Equipment panels inside a laboratory machine's case hang behind its thin steel front wall. This part holds a panel off the wall and spreads its load. Heights are from the part's middle.

- The wall's inner face is flat and can't be drilled, since its other side is visible.
- The panel's bearing face is parallel to the wall, 15 mm behind it.
- Two M4 screws come from the panel's side, 100 mm above and below the middle. They reach 4.5 mm past the bearing face and can't be held from behind.
- One part carries up to 30 N, acting 100 mm behind the panel.
- Other screw heads on the wall leave a strip 80 mm wide free.
- Indoor use, with some solvent vapour.
- 480 a year.

A hat section gives a flat seat at the right distance and two feet to join to the wall. It is laser cut from 1 mm DC01 steel and folded with four bends. The feet are 14 mm wide, enough for spot welds, which leave the wall's front without holes. It is powder coated with the case.

The crown is 24 mm wide and 15 mm high, as the panel's distance asks. It has two holes for press-in M4 nuts, 200 mm apart, so the panel is screwed on from the rear alone. The screws' tips end 10.5 mm short of the wall.

The load tips the panel away from the wall at the top: 30 N × 100/200 gives 15 N of pull at the upper screw. The rail is 230 mm long, so 15 mm of it runs on past each screw. Over both feet it is 52 mm wide and fits the free strip.

The model, in CadQuery:

```python
"""Hat rail."""

import cadquery as cq

THIN, THICK = 1, 1.5  # the rail's sheet, bent at an inside radius of its thickness; THICK only sets how deep the holes are cut
RAIL_L = 230
RAIL_PITCH = 200
RAIL_W, RAIL_H, RAIL_FOOT = 24, 15, 14
CLINCH_M4 = 5.4

a, b = RAIL_W / 2, RAIL_W / 2 + RAIL_FOOT
r = THIN  # inside of a bend
R = r + THIN  # outside of a bend

# Half of the section, from the middle of the crown out to the foot and back
rail = (
    cq.Workplane("XY")
    .moveTo(0, RAIL_H)
    .lineTo(a - R, RAIL_H)
    .tangentArcPoint((a, RAIL_H - R), relative=False)
    .lineTo(a, THIN + r)
    .tangentArcPoint((a + r, THIN), relative=False)
    .lineTo(b, THIN)
    .lineTo(b, 0)
    .lineTo(a + r, 0)
    .tangentArcPoint((a - THIN, R), relative=False)
    .lineTo(a - THIN, RAIL_H - R)
    .tangentArcPoint((a - R, RAIL_H - THIN), relative=False)
    .lineTo(0, RAIL_H - THIN)
    .close()
    .extrude(RAIL_L / 2, both=True)
    .mirror("YZ", union=True)
)

holes = (
    cq.Workplane("XZ", origin=(0, RAIL_H, 0))
    .pushPoints([(0, -RAIL_PITCH / 2), (0, RAIL_PITCH / 2)])
    .circle(CLINCH_M4 / 2)
    .extrude(2 * THICK)
)

result = rail.cut(holes)
```
